A soccer robot kicks with the front of its foot, and this piece meets the ball; two a year, one on each sole. The sole is a flat 3 mm plate, 108 wide. From the middle of its front edge, M3 screws come up through it at −43, 0 and 43, 10 back. Other screw heads stand on the sole at ±40, 24 back, 5.5 across. With the legs straight down, the middles of the two soles are 138 apart, and the feet must not touch. The worst kick pushes straight back with 200 N at the middle, 24 above the sole. The robot plays indoors on artificial turf.

An upright face on a flat foot is an angle, so I saw it from 6061 angle stock and mill only the outline and slots. The face is 27 high, enough to meet the ball at 24, and widens from 102 at the sole to about 122 at its rounded top corners. Two feet side by side still leave 16 between them. The foot is 20 deep and ends about 1 mm before the neighbouring screw heads.

At 3 mm thick, the root sees 200 × 21 / 153 = 27 MPa. Four slots lighten the face and leave five posts, 26.5 mm wide in all. At their feet the stress is 200 × 13 / 40 = 65 MPa if they share the load. The middle post alone would see some 315 MPa and yield, so the 5.5 mm strip along the top must spread the blow; a sharp hit in the middle is to be tested. Three M3 threads in the foot take the screws from below.

The model, in build123d:

```python
"""Toe bar."""

from functools import cache
from build123d import *

Z = Vector(0, 0, 1)
UP = (Align.CENTER, Align.CENTER, Align.MIN)
M3 = 3.0
EDGE_DEPTH = 9
TOE_W0, TOE_W1, TOE_H, TOE_FOOT, TOE_T, TOE_RIM = 102, 124, 27, 20, 3, 5
TOE_SLOT_W, TOE_SLOT_PITCH, TOE_SLOT_Z0, TOE_SLOT_Z1 = 24, 29.5, 11, 21.5
TOE_SCREWS = [(x, 10) for x in (-43, 0, 43)]


def on(points, z):
    return [(x, y, z) for x, y in points]


def box(x0, x1, y0, y1, r=0, mode=Mode.ADD):
    """A rectangle between these bounds, in the open sketch."""
    with Locations(((x0 + x1) / 2, (y0 + y1) / 2)):
        if r:
            RectangleRounded(abs(x1 - x0), abs(y1 - y0), r, mode=mode)
        else:
            Rectangle(abs(x1 - x0), abs(y1 - y0), mode=mode)


def symmetric(*half, mode=Mode.ADD):
    """A polygon from the corners of its right half, listed from the bottom up."""
    return Polygon(*half, *[(-x, y) for x, y in reversed(half) if x], align=None, mode=mode)


def edge_holes(points, way, d, depth=EDGE_DEPTH):
    """Holes that start at the points and run along way, in the open part."""
    with Locations(*[Plane(p, z_dir=way).location for p in points]):
        Cylinder(d / 2, depth, align=UP, mode=Mode.SUBTRACT)


@cache
def make_toe_bar():
    """The kicking plate, an angle: its front is y = 0."""
    root = TOE_T + 2
    with BuildSketch() as slots:
        with Locations((0, (TOE_SLOT_Z0 + TOE_SLOT_Z1) / 2)):
            with GridLocations(TOE_SLOT_PITCH, 0, 4, 1):
                Rectangle(TOE_SLOT_W, TOE_SLOT_Z1 - TOE_SLOT_Z0)
        symmetric((TOE_W0 / 2 - TOE_RIM, root), (TOE_W1 / 2 - TOE_RIM, TOE_H), mode=Mode.INTERSECT)
        fillet(slots.vertices(), 1.7)
    with BuildPart() as bar:
        with BuildSketch(Plane.XZ) as outline:
            symmetric((TOE_W0 / 2, 0), (TOE_W0 / 2, root), (TOE_W1 / 2, TOE_H))
            fillet(outline.vertices().group_by(Axis.Y)[-1], 2)
            fillet(outline.vertices().filter_by_position(Axis.Y, root - 1, root + 1), 4)
            add(slots.sketch, mode=Mode.SUBTRACT)
        extrude(amount=-TOE_FOOT)
        with BuildSketch(Plane.YZ):
            box(TOE_T, TOE_FOOT, TOE_T, TOE_H)
        extrude(amount=TOE_W1 / 2, both=True, mode=Mode.SUBTRACT)
        edge_holes(on(TOE_SCREWS, 0), Z, M3, TOE_T)
    return bar.part


result = make_toe_bar()
```
